Please design the guide that keeps a valve's lifting rod straight and stops it turning. Datum: its lower clamping face.

Below, it lies on a 70 mm plate with a recess 32 mm across and 5 mm deep, then a 20 mm bore. It must centre in the recess. The rod is 11.9 mm across and slides 16 mm. A 4 mm dowel, 18 mm long, must be held across the rod 8.5 mm under the datum. A rising 18 mm boss reaches 22.5 mm under the datum.

Above, a cover disc lies 5 mm over the datum and centres here by a spigot 25.9 mm across and 1.5 mm long. Under it a nut with a 21 mm shoulder turns, its underside level with the datum; it must not rub.

Six M4 screws on 58.7 mm pass through. Air must pass from the plate's bore to the cover as the valve moves. The dowel can be lifted with 2.6 kN and twisted with 2.3 N m. Greased; 400 a year.

The dowel sets the sleeve. An 18 mm sleeve round a 12 mm bore gives the dowel 3 mm of wall on each side, so 2.6 kN bears on 2 × 3 × 4 = 24 mm², or 108 MPa. That is within 6061-T6, and the sleeve still clears the plate's bore by 1 mm all round.

The sleeve runs 21.5 mm down and stops 1 mm above the rising boss. That leaves 20.5 mm of bore to steer the rod.

On top, a pocket 26 mm across centres the cover. It is 6 mm deep, which keeps 1 mm of air under the nut. Below, the 31.9 mm register is 4 mm long in a 5 mm recess. Air flows through that 1 mm gap and up a 1.5 mm hole into the pocket.

The part sees no vacuum, so aluminium will do: light, quick to turn, and hard anodised for a bore that wears well against steel. The dowel's hole is reamed for a press fit.

CAD program (FreeCAD, mm):

```python
"""Stem guide."""

import math
import FreeCAD as App
import Part
from FreeCAD import Vector

EDGE = 0.5  # chamfer on rims and mouths
FIT = 0.1  # play of spigots and journals before anodising, taken off the shaft
CF_D = 54
BODY_H = 82
LOW_PORT = 20.5
SEAT_H = 41
STACK_D = 70
FLANGE_T = 5.3
PLATE_T = 5.7
GUIDE_T = 5
SCREWS = 6
SCREW_CIRCLE = 58.7
SCREW_HOLE = 4.5
FLANGE_SOCKET = 1
REGISTER_D = 32
REGISTER_H = 4
POCKET_D = 26
POCKET_DEPTH = 6
VENT_D, VENT_R, VENT_ANGLE = 1.5, 11.35, 135  # lets air from the plate's bore up into the pocket under the cover
BOSS_H = 12.5
SOCKET_DEPTH = 7.5
STEM_D = 12
PIN_D = 4
PIN_H = 37.5
SLEEVE_D, SLEEVE_L = 18, 21.5
Z_BODY = CF_D / 2 - LOW_PORT
Z_SEAT = Z_BODY + SEAT_H
Z_FLANGE = Z_BODY + BODY_H - FLANGE_SOCKET
Z_PLATE = Z_FLANGE + FLANGE_T
Z_GUIDE = Z_PLATE + PLATE_T
Z_STEM = Z_SEAT + BOSS_H - SOCKET_DEPTH
PIN_DROP = Z_GUIDE - Z_STEM - PIN_H


def polar(radius, angle):
    return radius * math.cos(math.radians(angle)), radius * math.sin(math.radians(angle))


def hole(d, radius, angle):
    """A cutter along Z, longer than the part on both sides."""
    x, y = polar(radius, angle)
    return Part.makeCylinder(d / 2, 2 * STACK_D, Vector(x, y, -STACK_D))


# Half section as (radius, height), with the chamfers drawn in
stack_r = STACK_D / 2
register_r = (REGISTER_D - FIT) / 2
sleeve_r = SLEEVE_D / 2
pocket_r = POCKET_D / 2
stem_r = STEM_D / 2
section = [
    (stem_r, -SLEEVE_L),
    (sleeve_r - EDGE, -SLEEVE_L),
    (sleeve_r, -SLEEVE_L + EDGE),
    (sleeve_r, -REGISTER_H),
    (register_r - EDGE, -REGISTER_H),
    (register_r, -REGISTER_H + EDGE),
    (register_r, 0),
    (stack_r - EDGE, 0),
    (stack_r, EDGE),
    (stack_r, GUIDE_T - EDGE),
    (stack_r - EDGE, GUIDE_T),
    (pocket_r + EDGE, GUIDE_T),
    (pocket_r, GUIDE_T - EDGE),
    (pocket_r, GUIDE_T - POCKET_DEPTH),
    (stem_r, GUIDE_T - POCKET_DEPTH),
]
points = [Vector(r, 0, z) for r, z in section]
profile = Part.Face(Part.makePolygon(points + points[:1]))
guide = profile.revolve(Vector(0, 0, 0), Vector(0, 0, 1), 360)

pin = Part.makeCylinder(PIN_D / 2, STACK_D, Vector(0, -STACK_D / 2, -PIN_DROP), Vector(0, 1, 0))
screws = [hole(SCREW_HOLE, SCREW_CIRCLE / 2, i * 360 / SCREWS) for i in range(SCREWS)]
vent = hole(VENT_D, VENT_R, VENT_ANGLE)

result = guide.cut([pin, vent] + screws)
Part.show(result)
```
